- The beam of a slide that overhangs a bracket by more than half a metre.
- Datum: underside, centre line, x = 0 over the bracket's centre. The slide runs from x −674 to 63 mm.
- Bracket: deck x ±97. M6 threads at x −80, −48, −16, 16, y ±22. Dowels, 6 mm, at x −86 and 22; the second hole is made at assembly.
- Rails: 15 mm wide, 680 mm long, centred at x −310.5, y ±45, undersides at 49 mm; M4 at 60 mm pitch.
- Screw axis at 44 mm. Its end blocks hang 60 mm wide and 30 mm below it; M6 at x −664, 40.5 and 55.5, y ±43; pins at x −664 and 48, y ±55.
- The carriage passes over the whole width of the base, its underside at 71 mm and its wings reaching to y ±89.
- A cable tray hangs on the +y side from M5 screws at 17 mm height.
- Two sensors lie on the trough's floor: M3 at x −575, −559, −61 and −45, y 0. An M6 transit screw goes in from the +y side at x −110, 31 mm high.
- Load: 10 kg at x −651, y −141; bending below 0.2 mm.
- 200 a year.

One section serves the whole 737 mm, so I extrude it in 6063-T6, saw it and mill only where accuracy counts.

The section is a trough, 68 mm wide, between two hollow shoulders. It clears the 60 mm end blocks by 4 mm on each side, and its side lips end at 69 mm, 2 mm under the carriage. With about 880,000 mm⁴ it bends by 98 × 554³ / (3 × 70,000 × 880,000) = 0.09 mm. The load also hangs to one side, and the closed shoulders resist that twist.

Underside and rail seats are milled parallel. Each seat has 10 mm of metal for the threads and a 1.5 mm ledge that sets its rail straight.

The floor is 12 mm thick. The M6 heads sink into it with 6 mm left below, so they end level with the floor. A T-slot in each side comes free with the die and takes the tray's nuts anywhere along the beam.

The model, in CadQuery:

```python
"""Y base. X is the slide below, which carries the bracket; its base is drawn by the same functions."""

import cadquery as cq
import math


def pair(half, middle=0):
    return middle - half, middle + half


def grid(xs, ys):
    """Every combination of these coordinates."""
    return [(x, y) for x in xs for y in ys]


WIDTH, START, END = 132, -674, 63
FLOOR, WALL, SKIN, TROUGH = 12, 5, 2.5, 34
RAIL_W, RAIL_PITCH, RAIL_SCREW, GUIDE_H = 15, 60, 4, 24
RAIL_Y, RAIL_L = 45, 680
BEARING_AT, BOLT_Y, DOWEL_Y = 33, 43, 55
FOOT_X, FOOT_Y = (-80, -48, -16, 16), 22
CARRIAGE_AT, TRAVEL = -100, (-460, 40)
SCREW_ABOVE_FLOOR, DECK_ABOVE_SCREW = 32, 27
SEAT_T, LEDGE_H, FOOT_T = 10, 1.5, 6  # metal under a rail, its datum ledge, metal under a base screw
SOLE_STOCK = 0.6  # a base's underside is milled parallel to its rail seats
BLOCK_SEAT_DEPTH = 2
OVERTRAVEL = 2
LOCK_X, LOCK_Z, LOCK_D = -10, -13, 6.6  # for a transit screw through the base's side into the nut bracket
SLOT_Z, SLOT_MOUTH, SLOT_LIP, SLOT_ROOM, SLOT_DEPTH = 17, 5.6, 2.5, 8.6, 9  # for M5 nuts
SLOT_GAP = 2
EDGE_R = 4
TAIL_T = 20
BEARING_BLOCK_T = 30
HALL_HOLES, HALL_REACH = 8, 5  # it trips when the magnet comes within reach of its middle
DOWEL_D, DOWEL_L = 6, 16
Y_PIVOT_X, Y_SET_X = -86, 22  # Y is turned about the first dowel until it is square to X; the second's hole is then drilled and reamed through base and bracket together

AXIS = FLOOR + SCREW_ABOVE_FLOOR
DECK = AXIS + DECK_ABOVE_SCREW
SHOULDER = DECK + BLOCK_SEAT_DEPTH - GUIDE_H
RAIL_AT = (START + TAIL_T + BEARING_AT) / 2
TAIL = START + TAIL_T / 2
LIMIT = CARRIAGE_AT + TRAVEL[0] - OVERTRAVEL - HALL_REACH
HOME = CARRIAGE_AT + TRAVEL[1] + OVERTRAVEL + HALL_REACH


def block(xs, ys, zs):
    size = [abs(v[1] - v[0]) for v in (xs, ys, zs)]
    middle = tuple(sum(v) / 2 for v in (xs, ys, zs))
    return cq.Workplane("XY").box(*size).translate(middle)


def mirrored(half):
    return half + [(-c[0], *c[1:]) for c in reversed(half)]


def prism(corners):
    """An outline through corners (y, z) or (y, z, radius), extruded over the base's length."""
    body = (
        cq.Workplane("YZ", origin=(START, 0, 0))
        .polyline([c[:2] for c in corners])
        .close()
        .extrude(END - START)
    )
    for radius in sorted({c[2] for c in corners if len(c) > 2}):
        spots = [c[:2] for c in corners if c[2:] == (radius,)]
        body = (
            body.edges("|X")
            .filter(lambda e: any(math.dist((e.Center().y, e.Center().z), p) < 1e-4 for p in spots))
            .fillet(radius)
        )
    return body


# The extrusion: a trough between two hollow shoulders, with a T-slot and a lip on each side
half, top = WIDTH / 2, SHOULDER + LEDGE_H
lip, back, inside = half - SLOT_LIP, half - SLOT_DEPTH, half - SKIN
m0, m1 = pair(SLOT_MOUTH / 2, SLOT_Z)
r0, r1 = pair(SLOT_ROOM / 2, SLOT_Z)
rim = mirrored([
    (half, -SOLE_STOCK, EDGE_R), (half, m0), (lip, m0), (lip, r0), (back, r0),
    (back, r1), (lip, r1), (lip, m1), (half, m1),
    (half, DECK - SLOT_GAP, 1), (inside, DECK - SLOT_GAP, 1),
    (inside, top), (TROUGH, top), (TROUGH, FLOOR, 2),
])
roof, inner, outer = SHOULDER - SEAT_T, TROUGH + WALL, half - WALL
void = prism([
    (inner, WALL, 2), (back - 4, WALL, 2), (back - 4, r1 + 3, 2),
    (outer, r1 + 3, 0.5), (outer, roof, 0.5), (inner, roof, 0.5),
])
base = prism(rim).cut(void).cut(void.mirror("XZ"))

span, stock = (START, END), (SHOULDER, top)
base = base.cut(block(span, pair(half), (-SOLE_STOCK, 0)))
for side in (-1, 1):  # rail seats, each with a datum ledge on its inner side
    base = base.cut(block(span, (side * (RAIL_Y - RAIL_W / 2), side * inside), stock))
ledge = pair(RAIL_L / 2, RAIL_AT)
for xs in ((START, ledge[0]), (ledge[1], END)):
    base = base.cut(block(xs, pair(inside), stock))

# Holes in the shoulders: rails, wing bolts and dowels; a dowel stops where the reamer did
count = RAIL_L // RAIL_PITCH + 1
rail_holes = [RAIL_AT + (k - (count - 1) / 2) * RAIL_PITCH for k in range(count)]
bolt_x = (TAIL, *pair(7.5, BEARING_AT + BEARING_BLOCK_T / 2))
dowels = grid((TAIL, BEARING_AT + BEARING_BLOCK_T / 2), pair(DOWEL_Y))
base = (
    base.copyWorkplane(cq.Workplane("XY", origin=(0, 0, SHOULDER)))
    .pushPoints(grid(rail_holes, pair(RAIL_Y))).hole(RAIL_SCREW, SEAT_T)
    .pushPoints(grid(bolt_x, pair(BOLT_Y))).hole(6, SEAT_T)
    .pushPoints(dowels).hole(DOWEL_D, DOWEL_L / 2)
    .pushPoints(dowels).hole(DOWEL_D - 0.2, SEAT_T)
)

# Holes in the floor: M3 threads for the sensors, drilled three pitches deeper, base screws and dowels
sensors = grid((*pair(HALL_HOLES, HOME), *pair(HALL_HOLES, LIMIT)), (0,))
base = (
    base.copyWorkplane(cq.Workplane("XY", origin=(0, 0, FLOOR)))
    .pushPoints(sensors).hole(3, 7)
    .pushPoints(sensors).hole(2.5, 7 + 3 * 0.5)
    .pushPoints(grid(FOOT_X, pair(FOOT_Y))).cboreHole(6.6, 11, FLOOR - FOOT_T, FLOOR)
    .pushPoints([(Y_PIVOT_X, 0), (Y_SET_X, 0)]).hole(DOWEL_D, FLOOR)
)

# Where the transit screw goes in
lock_hole = (
    cq.Workplane("XZ", origin=(CARRIAGE_AT + LOCK_X, half, AXIS + LOCK_Z))
    .circle(LOCK_D / 2)
    .extrude(half - TROUGH)
)

result = base.cut(lock_hole)
```
